This is the roof of a folding quadcopter, and it also closes the arm hinges. Datum: centreline, y toward the tail, z up from the ground.

Below it, the hull's rim is at z 16.5 behind y -13 and at z 46.6 ahead of y -15.5. Hinge axes are at (±23.5, -40) and (±25.5, 36). The hull's 5 mm post stubs end at z 38.9 and 20.5, with 1.7 mm screws coming up through them. The arms' eyes end at z 46.3 and 24.2; on each lies an O-ring of 1.2 mm cord, to be squeezed to 0.88.

Two more 1.7 mm screws come up through the hull's nose bosses at (±23.5, -60.5), which end at z 42.5. Beside each hinge a leaf spring, the detent bow, stands loose in the hull and must be kept down at both ends: at x ±16.65, y -40 ± 8.1, with its top at z 42.3, and at x ±18.65, y 36 ± 8.1, with its top at z 23.9. Two eye lenses at (±21.9, -73.9), facing 43° off straight ahead, reach up past the rim to z 47.4.

A sensor turret stands at y -31, seated at z 55.3, with a 5.2 x 10.4 mm key and screws at x ±4.3. An 8 mm button rises at y -5. The battery leaves by the tail: 30 mm wide up to z 37, with a 14 mm wide latch up to z 41.4 and a key, x 13.4 to 14.6, up to z 38.4. Warm air must leave there too.

The open rear arms and the folded front ones stop against this part; a landing brings 0.84 N m into each rear hinge. We need 100,000 a year.

The roof comes straight down over arms and boards, so every opening for an arm or the battery is a notch in its lower edge. It moulds in ABS with 1.3 mm walls and one slide, for the eight vent slots in the tail.

Four posts complete the hinges. Each has a 5 mm pin that meets the hull's stub and takes the screw, and a wider collar above it that leaves the O-ring its 0.88 mm. The pins' ends are tapered, so that they find the eyes' bores.

The battery's opening cuts the tail just where the rear forks need support. A web therefore backs the wall at both corners of the opening, and a gusset joins each fork's roof to the flank.

Solid corners and gussets would be up to 4.4 and 4.8 mm thick on a wall of 1.3 mm, and would leave sink marks and slow the moulding, so both are hollow from below. The corners' webs are 0.8 mm thick. The gussets have walls of 1.3 to 1.6 mm and two cross ribs of 0.8 mm, and the rear posts run up through them to their ceilings. Where two walls run together, about 2 mm is left. The rear posts are still solid above their screw holes, up to 4.3 mm thick, and will leave a sink mark on each gusset; before the tool is made, the holes should run on from z 26.3 to 28.7, which brings this down to about 3 mm. The webs run on to z 46, where they die into the leaning tail wall; ended at z 44.9, they would leave a ledge of 0.4 mm that the mould's core can't draw past.

The turret's seat has a keyed hole, so the turret fits in line with the body. The button's hole is 8.3 mm with a flared inner mouth, because the button is already on its switch when the roof is lowered.

The model, in CadQuery:

```python
"""Top shell."""

import math
import cadquery as cq

SHELL_WALL = 1.3
WALL = 1.2
DRAFT = 1.0
FINE_DRAFT = 0.6
PLAY = 0.1                                              # a side, between mouldings
SHELL_SCREW = dict(d=1.7, pilot=1.35, clear=1.9, head=3.6, boss=3.8)
SMALL_SCREW = dict(d=1.4, pilot=1.1, clear=1.6, head=3.0, boss=3.2)
SIDES = (1, -1)                                         # left, right
LOW_SEAM = 16.5
HIGH_SEAM = 46.6
CROWN_Z = 58
HALF_WIDTH = 20.5
TAIL_Y = 57
STEP_Y = (-13, -15.5)                                   # the seam climbs the flank between these
ROOF = [(-84, 49.6, 15, 49, 45), (-68, 52.3, 15, 51.4, 46), (-52, 54.4, 15, 53.5, 46), (-34, 55, 15, 54, 46),
        (-14, 53.7, 15, 52.6, 43), (10, 52.5, 14.6, 51.6, 41), (35, 51.4, 13.6, 50.7, 39.4), (60, 50.2, 12, 49.6, 37.6)]    # y, crown z, crease x and z, eaves z
EAVES_X, EAVES_SAG = 34, 0.4
HOOD = [(0, -79.9, 90), (16.4, -79, 5), (23.8, -73.6, 12), (28, -68, 5), (30.8, -50, 30), (31.4, -33, 8), (29, -27, 6), (20, STEP_Y[1], 0)]
TAIL_R = 5
FLANK = [(LOW_SEAM, HALF_WIDTH, HALF_WIDTH, TAIL_Y, TAIL_R), (31, 20.3, 19.1, 55, TAIL_R), (CROWN_Z, 19.95, 16.5, 45.6, 8.5)]      # z, front x, tail x, y and corner radius
TAIL_BEVEL, TAIL_BOW = [(0, 112), (50.6, 46.1), (CROWN_Z + 1, 34.6)], 6      # z and y in the middle; its curve in plan
SCOOP, SCOOP_END, SCOOP_FALL, SCOOP_BANK = (21, 22, 3), (40, 50), 6.5, 2.5      # the roof is dished ahead of a lip at the tail: size, y and z of its end, angle, run of its banks
BULGE = [(8, 10.6, 0), (32.4, 33, 6), (31, 48.5, 8), (22, 54, 4), (8, 54, 0)]
BULGE_LEVELS = [(LOW_SEAM, 0), (26.8, 0.3), (29.4, 1.9), (30.2, 3.4)]       # z, inset
GUSSET = [(29.8, [(18.9, 24.6, 0), (26, 32, 1), (25.4, 47, 1), (18.2, 51, 0)]), (34, [(18.9, 28, 0), (19.3, 30, 0.1), (18.7, 47, 0.1), (18.2, 48.5, 0)])]
EYE_AT, EYE_TURN, EYE_DEPTH, EYE_TOP, EYE_BROW_FALL = (21.9, -73.9), 43, 2.6, 47.8, 0.7
EYE_MOUTH, EYE_THROAT = (-6.4, 7.4, 39.9, 3.5), (-2.6, 6, 42.8, 2.4)       # from, to, sill z, corner radius
EYE_FLANGE = (0.8, 41.9, 1.1)                           # overlap, lower edge, thickness
NOSE_SCREW, NOSE_SEAT_Z = (23.5, -60.5), 41.3
BUTTON_Y = -5
BUTTON_D = 8
BUTTON_SEAT_Z = 51.4
OUTLETS, OUTLET_PITCH, OUTLET, OUTLET_Z = 8, 3, (1.6, 4), 44.9          # slots for the warm air: count, pitch, size, middle z
DOUBLER_X, DOUBLER_Y, DOUBLER_TOP = 11.8, 48.4, 46      # its top lies within the tail's leaning wall
CORE_RIB = 0.8                                          # at its lower edge; about 0.9 where it meets the wall, which keeps sink marks slight
GUSSET_CORE = [(28.5, [(19.65, 26.5, 0), (25.6, 32.4, 0), (25, 46.5, 0), (19.4, 49.4, 0)]), (31.8, [(19.7, 29.8, 0), (20.35, 30.6, 0), (19.75, 46.8, 0), (19.45, 47, 0)])]
GUSSET_RIBS_Y = (36, 43)                                # the first meets the hinge post

# hinge: x, y, z in the body; angle: open, from +X; heel: the root's outer corner
FRONT = dict(hinge=(23.5, -40, 49.5), angle=-29, root_top=-3.2, root_bottom=-14.5, heel=(2, -7.8))
REAR = dict(hinge=(25.5, 36, 27), angle=31.7, root_top=-2.8, root_bottom=-10.4, heel=(5, 9.7))
SLEEVE_D = 7.2
POST_D = 5
STUB_H = 4
POST_LEAD_IN = 0.5
BOW_L = 17.4
BOW_H = 6
BOW_BACK = 7.4
BOW_POCKET = 1.1
RING_ROOM = 0.88
BOW_RISE, BOW_GRIP = 1.4, 1.2                           # above the knuckle's underside; length in each pocket
TURRET_Y = -31
TURRET_SEAT = 55.3
NECK_D = 13
NECK_SCREW_X = 4.3
NECK_KEY = (5.4, 10.6)
LATCH_W = 14
BARB_BITE = 0.7
CATCH_Z = (40.65, 42.2)
KEY_X = (13.4, 14.6)
KEY_H = 1.4
TUNNEL_W = 30.6
DECK_Y = (-22.3, 47.6)
TUNNEL_TOP = 37.3


def slope(angle):
    return math.tan(math.radians(angle))


def polar(r, angle):
    return r * math.cos(math.radians(angle)), r * math.sin(math.radians(angle))


def both(half):
    """A whole outline from its left half."""
    return list(half) + [(-x, y, r) for x, y, r in reversed(half) if x]


def sided(corners, side):
    return [(side * x, y, r) for x, y, r in corners]


def twins(x, y):
    return [(x, y), (-x, y)]


def oblong(w, h, r=0.0, x=0.0, y=0.0):
    return [(x + i * w / 2, y + j * h / 2, r) for i, j in ((1, -1), (1, 1), (-1, 1), (-1, -1))]


def span(x0, x1, y0, y1, r=0.0):
    return oblong(abs(x1 - x0), abs(y1 - y0), r, (x0 + x1) / 2, (y0 + y1) / 2)


def turns(corners):
    """Each corner with the directions into and out of it, and its radius."""
    points = [cq.Vector(x, y, 0) for x, y, _ in corners]
    return [(p, (p - points[k - 1]).normalized(), (points[(k + 1) % len(points)] - p).normalized(), corners[k][2]) for k, p in enumerate(points)]


def inset(corners, by):
    """The outline moved inward, with concentric corners."""
    hand = math.copysign(1, sum(a[0] * b[1] - a[1] * b[0] for a, b in zip(corners, corners[1:] + corners[:1])))
    moved = []
    for p, a, b, r in turns(corners):
        q = p + cq.Vector(-a.y - b.y, a.x + b.x, 0) * (hand * by / (1 + a.dot(b)))
        moved.append((q.x, q.y, r and max(r - by * hand * math.copysign(1, a.cross(b).z), 0.2)))
    return moved


def plan(corners, z=0.0, on="XY"):
    """The wire of an outline, at height z over a plane."""
    path = cq.Workplane(on).workplane(offset=z)
    for k, (p, a, b, r) in enumerate(turns(corners)):
        half = a.getAngle(b) / 2
        start = p - a * (r * math.tan(half))
        path = path.lineTo(start.x, start.y) if k else path.moveTo(start.x, start.y)
        if r:
            path = path.threePointArc(p + (b - a).normalized() * (r * (1 / math.cos(half) - 1)), p + b * (r * math.tan(half)))
    return path.close().val()


def Stack(levels, on="XY"):
    """A ruled body through outlines, given as (z, corners)."""
    return cq.Workplane(obj=cq.Solid.makeLoft([plan(c, z, on) for z, c in levels], True))


def Pad(corners, z0, z1, draft=DRAFT, on="XY"):
    """An outline drawn from z0 to z1, narrowing by its draft: a wall, rib or pocket."""
    return Stack([(z0, corners), (z1, inset(corners, abs(z1 - z0) * slope(draft)))], on)


def Post(at, d, z0, z1, draft=FINE_DRAFT):
    """A boss or cored hole at each point, d across at z0, narrowing to z1 by its draft."""
    h, foot, way = abs(z1 - z0), cq.Vector(0, 0, z0), cq.Vector(0, 0, z1 - z0)
    solid = cq.Solid.makeCone(d / 2, d / 2 - h * slope(draft), h, foot, way) if draft else cq.Solid.makeCylinder(d / 2, h, foot, way)
    return cq.Workplane("XY").pushPoints(at).eachpoint(lambda place: solid.moved(place))


def stop_line(arm, u):
    """A point of the slot's edge that the open arm bears on."""
    (x, y, _), along, across = arm["hinge"], polar(u, arm["angle"]), polar(arm["heel"][1], arm["angle"] + 90)
    return x + along[0] + across[0], y + along[1] + across[1], 0


def knuckle_z(arm):
    """The underside and top of an arm's eye, or knuckle, each with its play."""
    return arm["hinge"][2] + arm["root_bottom"] - PLAY, arm["hinge"][2] + arm["root_top"] + PLAY


def bow_ends(arm, side):
    """The middles of the two pockets of a detent bow."""
    x, y, _ = arm["hinge"]
    return [(side * (x - BOW_BACK + BOW_POCKET / 2), y + end * (BOW_L - BOW_GRIP) / 2) for end in (1, -1)]


def bow_z(arm):
    return knuckle_z(arm)[0] + BOW_RISE


def roof(wall=0.0):
    """All that lies under the roof: a crowned middle band between two sloping facets."""
    sections = []
    for y, crown, x, crease, eaves in ROOF:
        crown, crease, eaves = crown - wall, crease - 1.03 * wall, eaves - 1.15 * wall
        facet_x, facet_z = (x + EAVES_X) / 2, (crease + eaves) / 2 + EAVES_SAG
        sections.append(
            cq.Workplane("XZ", origin=(0, y, 0))
            .moveTo(-x, crease)
            .threePointArc((0, crown), (x, crease))
            .threePointArc((facet_x, facet_z), (EAVES_X, eaves))
            .lineTo(EAVES_X, 0)
            .lineTo(-EAVES_X, 0)
            .lineTo(-EAVES_X, eaves)
            .threePointArc((-facet_x, facet_z), (-x, crease))
            .close()
            .val()
        )
    return cq.Workplane(obj=cq.Solid.makeLoft(sections))


def top_form(wall=0.0):
    """The top shell as a solid; with a wall, the room inside it."""
    rake = (STEP_Y[1] - STEP_Y[0]) / (HIGH_SEAM - LOW_SEAM)
    flank = [(z - wall * (z == LOW_SEAM), both([(x0 - wall, STEP_Y[0] + rake * (z - LOW_SEAM) - 5 * wall, 0), (x1 - wall, y1 - 1.1 * wall, r - wall)])) for z, x0, x1, y1, r in FLANK]
    bevel = [(z - wall, both([(40, -100, 0), (40, y - TAIL_BOW - wall / 2, 0), (0, y - wall / 2, 120)])) for z, y in TAIL_BEVEL]
    dish = inset(oblong(*SCOOP, y=-SCOOP[1] / 2), -0.2 * wall)
    dish_floor = cq.Plane((0, *SCOOP_END), (1, 0, 0), (0, slope(SCOOP_FALL), 1))
    form = (
        Stack(flank)
        .union(Pad(inset(both(HOOD), wall), HIGH_SEAM - wall, CROWN_Z - 1, 3 - 2 * bool(wall)))
        .intersect(roof(wall))
        .intersect(Stack(bevel))
        .cut(Stack([(-wall, dish), (3 - wall, inset(dish, -3 * SCOOP_BANK))], dish_floor))
    )
    for side in SIDES:
        form = form.union(Stack([(z - wall * (1, 0.4, 0.8, 1)[k], sided(inset(BULGE, by + wall * (1, 1, 0.7, 0.3)[k]), side)) for k, (z, by) in enumerate(BULGE_LEVELS)]))
    return form


def eye_frame(side):
    """Across the eye, up, and out of it."""
    return cq.Plane((side * EYE_AT[0], EYE_AT[1], 0), (*polar(1, side * EYE_TURN), 0), (*polar(1, side * EYE_TURN - 90), 0))


def eye_outline(size, side, top=EYE_TOP):
    x0, x1, sill, r = size
    return sided([(x0, sill, r), (x1, sill, r), (x1 + 0.2, top - EYE_BROW_FALL, 0), (x0 - 0.2, top, 0)], side)


def eye_socket(side):
    socket = Stack([(-EYE_DEPTH - 0.05, eye_outline(EYE_THROAT, side)), (1.4, eye_outline(EYE_MOUTH, side))], eye_frame(side))
    lap, low, t = EYE_FLANGE                                                        # groove for the lens's flange
    level = cq.Plane((side * EYE_AT[0], EYE_AT[1], 0), (*polar(1, side * EYE_TURN), 0), (0, 0, 1))
    groove = sided(span(EYE_THROAT[0] - lap - PLAY, EYE_THROAT[1] + lap + PLAY, EYE_DEPTH, EYE_DEPTH + t + PLAY), side)
    return socket.union(Pad(groove, low, EYE_TOP - 0.3, -FINE_DRAFT, level))


def rear_slot(side):
    return Pad(sided([(21, 30, 0), (28, 21, 0), (50, 21, 0), stop_line(REAR, 32), stop_line(REAR, 1)], side), LOW_SEAM - 1, knuckle_z(REAR)[1] + 0.2, FINE_DRAFT)


def gusset_core(side):
    """The hollow of a gusset, open below, less its cross ribs and the hinge post that runs up through it."""
    low, top = GUSSET_CORE[0][0] - 0.5, GUSSET_CORE[1][0] + 0.5
    core = Stack([(z, sided(corners, side)) for z, corners in GUSSET_CORE])
    for y in GUSSET_RIBS_Y:
        core = core.cut(Pad(span(side * 19, side * 26.5, y - CORE_RIB / 2, y + CORE_RIB / 2), low, top, -FINE_DRAFT))
    return core.cut(Post([(side * REAR["hinge"][0], REAR["hinge"][1])], SLEEVE_D + 0.2, low, top, -FINE_DRAFT))


def tail_opening():
    return (
        Stack([(z, span(-x, x, DECK_Y[1] - 2, TAIL_Y + 8)) for z, x in ((LOW_SEAM - 1, TUNNEL_W / 2 + 0.4), (TUNNEL_TOP, TUNNEL_W / 2))])
        .union(Pad(span(-LATCH_W / 2 - 0.6, LATCH_W / 2 + 0.6, DECK_Y[1] - 2, TAIL_Y + 8), TUNNEL_TOP, CATCH_Z[0] + BARB_BITE + 0.25))      # the latch's way
        .union(Pad(span(KEY_X[0] - 0.3, KEY_X[1] + 0.4, DECK_Y[1] - 2, TAIL_Y + 8), TUNNEL_TOP, TUNNEL_TOP + KEY_H))                          # the key's
    )


def tail_outlets():
    return (
        cq.Workplane("XZ", origin=(0, TAIL_Y - 4, OUTLET_Z))
        .rarray(OUTLET_PITCH, 1, OUTLETS, 1)
        .rect(*OUTLET)
        .extrude(6.5)
        .edges("|Y")
        .fillet(0.6)
    )


bosses = cq.Workplane("XY")
for arm in (FRONT, REAR):
    under, over = knuckle_z(arm)
    collar, top = over - PLAY + RING_ROOM, CROWN_Z if arm is FRONT else BULGE_LEVELS[2][0]
    hinges = twins(*arm["hinge"][:2])
    bosses = (
        bosses
        .union(Post(hinges, SLEEVE_D, collar, top, -FINE_DRAFT))                # squeezes the O-ring
        .union(Post(hinges, POST_D, collar, under + STUB_H + POST_LEAD_IN))     # hinge post
        .union(Post(hinges, POST_D - 0.2, under + STUB_H + POST_LEAD_IN, under + STUB_H, 35))
        .cut(Post(hinges, SHELL_SCREW["pilot"] + 0.1, under + STUB_H, over + 2))
    )
bosses = (
    bosses
    .union(Post(twins(*NOSE_SCREW), SHELL_SCREW["boss"], NOSE_SEAT_Z + WALL, CROWN_Z, -FINE_DRAFT))
    .cut(Post(twins(*NOSE_SCREW), SHELL_SCREW["pilot"], NOSE_SEAT_Z, NOSE_SEAT_Z + 6.8, 0))
)
for side in SIDES:                                                              # pins that keep the detent bows down
    bosses = bosses.union(Post(bow_ends(FRONT, side), 1.5, bow_z(FRONT) + BOW_H + PLAY, CROWN_Z, -FINE_DRAFT))
bosses = (
    bosses
    .union(Post([(0, BUTTON_Y)], BUTTON_D + 3, BUTTON_SEAT_Z, CROWN_Z, -DRAFT))
    .union(Post([(0, TURRET_Y)], NECK_D, TURRET_SEAT - 2, CROWN_Z, -DRAFT))
    .intersect(roof(WALL / 2))
)

doublers = cq.Workplane("XY")                                                   # carry the rear forks' load round the corners of the battery's opening
for side in SIDES:
    inner_x, inner_y = DOUBLER_X + CORE_RIB, DOUBLER_Y + CORE_RIB               # a web round a hollow that is open below
    web = [(DOUBLER_X, DOUBLER_Y, 0), (HALF_WIDTH, DOUBLER_Y, 0), (HALF_WIDTH, inner_y, 0), (inner_x, inner_y, 0), (inner_x, TAIL_Y, 0), (DOUBLER_X, TAIL_Y, 0)]
    doublers = doublers.union(Pad(sided(web, side), TUNNEL_TOP, DOUBLER_TOP, -FINE_DRAFT))
doublers = doublers.intersect(top_form(WALL / 2))

shell = top_form()
for side in SIDES:
    shell = shell.union(Stack([(z, sided(corners, side)) for z, corners in GUSSET]))
shell = shell.cut(top_form(SHELL_WALL)).union(doublers)
for side in SIDES:
    shell = shell.cut(gusset_core(side))
for side in SIDES:
    shell = shell.cut(rear_slot(side))
shell = shell.cut(tail_opening()).cut(tail_outlets())
for side in SIDES:
    shell = shell.cut(eye_socket(side))
shell = shell.union(bosses)
for side in SIDES:
    for x, y in bow_ends(REAR, side):
        shell = shell.union(Stack([(bow_z(REAR) + BOW_H + PLAY, oblong(1.2, 1.2, x=x, y=y)), (BULGE_LEVELS[2][0], oblong(1.4, 1.4, x=x, y=y)), (44, oblong(0.3, 1.9, x=x - side * 0.8, y=y))]))
shell = (                                                                       # seat, keyed hole and screws of the turret
    shell
    .union(Post([(0, TURRET_Y)], NECK_D - 0.4, TURRET_SEAT, TURRET_SEAT - 1.6, -20))
    .cut(Pad(oblong(*NECK_KEY, 1, y=TURRET_Y), TURRET_SEAT - 3, CROWN_Z, 0))
    .cut(Post(twins(NECK_SCREW_X, TURRET_Y), SMALL_SCREW["clear"], TURRET_SEAT - 3, CROWN_Z, 0))
)
shell = (
    shell
    .cut(Post([(0, BUTTON_Y)], BUTTON_D + 3 * PLAY, BUTTON_SEAT_Z - 1, CROWN_Z, 0))
    .cut(Post([(0, BUTTON_Y)], BUTTON_D + 1, BUTTON_SEAT_Z, BUTTON_SEAT_Z + 0.5, 45))
)

result = shell
```
